The user of a moulded plug changes its fuse through the pin face, with the plug out of the wall. This cover closes the opening and should bring the fuse out with it.

Datum: the fuse's middle, at the plug's face; x along the fuse, z inward.
- Fuse: 25.4 mm long, axis at z = 6.35. Metal caps of 6.3 mm; between x = -7.2 and 7.2, a ceramic body of 5.8 mm.
- Spring clips, 4.5 mm wide, at x = ±9.5, grip the caps. They open toward the face.
- Well: 27.2 x 10 mm, clear to z = 9.5, where a clip's flat tag crosses it. At the face, a seat 31 x 10 mm, 1.6 mm deep, centred on x = 0.7.
- Notches in both long walls begin at z = 7, 4.6 mm wide, round x = 0; the well is 9.85 mm wide there.
- A screwdriver pocket reaches under the seat's +x end.
- Dry, warm, near live metal.
- 30,000 a year.

The cover must snap many times and drag the fuse out of two spring clips. Unfilled flame-retardant nylon bends without cracking, so I mould it in that.

The plate, 30.6 x 9.6 x 1.6 mm, lies flush in its seat. Two cradles, 3 mm wide at x = ±4.75, fit between the clips and hold the ceramic body. Their bore is 6.4 mm, so that the caps can slide through from the end. The opening on top is only 4.4 mm wide, so the fuse cannot drop out and must follow the cover. The bore sits 0.25 mm deeper than the fuse's axis, which brings its floor up under the thinner ceramic to push it home.

Two legs between the cradles end in barbs that catch at z = 7. Each bends about 0.42 mm on the way in. With 1.1 mm of thickness and 5.7 mm of length the strain is 1.5 x 1.1 x 0.42 / 5.7² = 2.1%, which nylon takes. A slide in the mould cores the cradles.

The model, in OpenSCAD:

```openscad
// Fuse cover.

$fn = 96;
eps = 0.01;

DRAFT = 0.6;
PIN_TOP = 9.5;
FUSE_D = 6.3;
FUSE_L = 25.4;
FUSE_WELL = [27.2, 10];
FUSE_Z = PIN_TOP - FUSE_D / 2;
REBATE = 1.6;
CATCH_Z = 7;
CATCH_W = 4;
COVER_L = 30.6;
COVER_X = 0.7;
CRADLE_X = 4.75;
CRADLE_W = 3;
CRADLE_LIFT = 0.25;

side = FUSE_WELL[1] / 2 - 0.2;
bore = FUSE_D / 2 + 0.05;
top = PIN_TOP - 0.2;

// Drafted bosses, ribs or cored holes that narrow from z0 toward z1. size: [x size, y size].
module rise(size, z0, z1, at = [[0, 0]], draft = DRAFT) {
    h = abs(z1 - z0);
    inset = 2 * h * tan(draft);
    for (p = at)
        translate([p[0], p[1], z0])
            mirror([0, 0, z1 < z0 ? 1 : 0])
                linear_extrude(height = h, scale = [1 - inset / size[0], 1 - inset / size[1]])
                    square(size, center = true);
}

module catch_profile() {
    polygon([
        [side - 1.1, REBATE],
        [side, REBATE],
        [side + 0.06, CATCH_Z],
        [side + 0.55, CATCH_Z + 0.3],
        [side - 0.1, CATCH_Z + 1.8],
        [side - 0.9, CATCH_Z + 1.8]
    ]);
}

module cover() {
    difference() {
        union() {
            rise([COVER_L, 2 * side], 0, REBATE, [[COVER_X, 0]], draft = 0);
            // the fuse slides into two cradles, and comes out with them
            rise([CRADLE_W, 2 * side], REBATE, top, [[-CRADLE_X, 0], [CRADLE_X, 0]]);
        }
        translate([0, 0, FUSE_Z + CRADLE_LIFT])
            rotate([0, 90, 0])
                cylinder(r = bore, h = FUSE_L, center = true);
        rise([FUSE_L, 0.7 * FUSE_D], top + eps, FUSE_Z);
    }
    rotate([90, 0, 90])
        linear_extrude(height = CATCH_W, center = true) {
            catch_profile();
            mirror([1, 0]) catch_profile();
        }
}

cover();
```
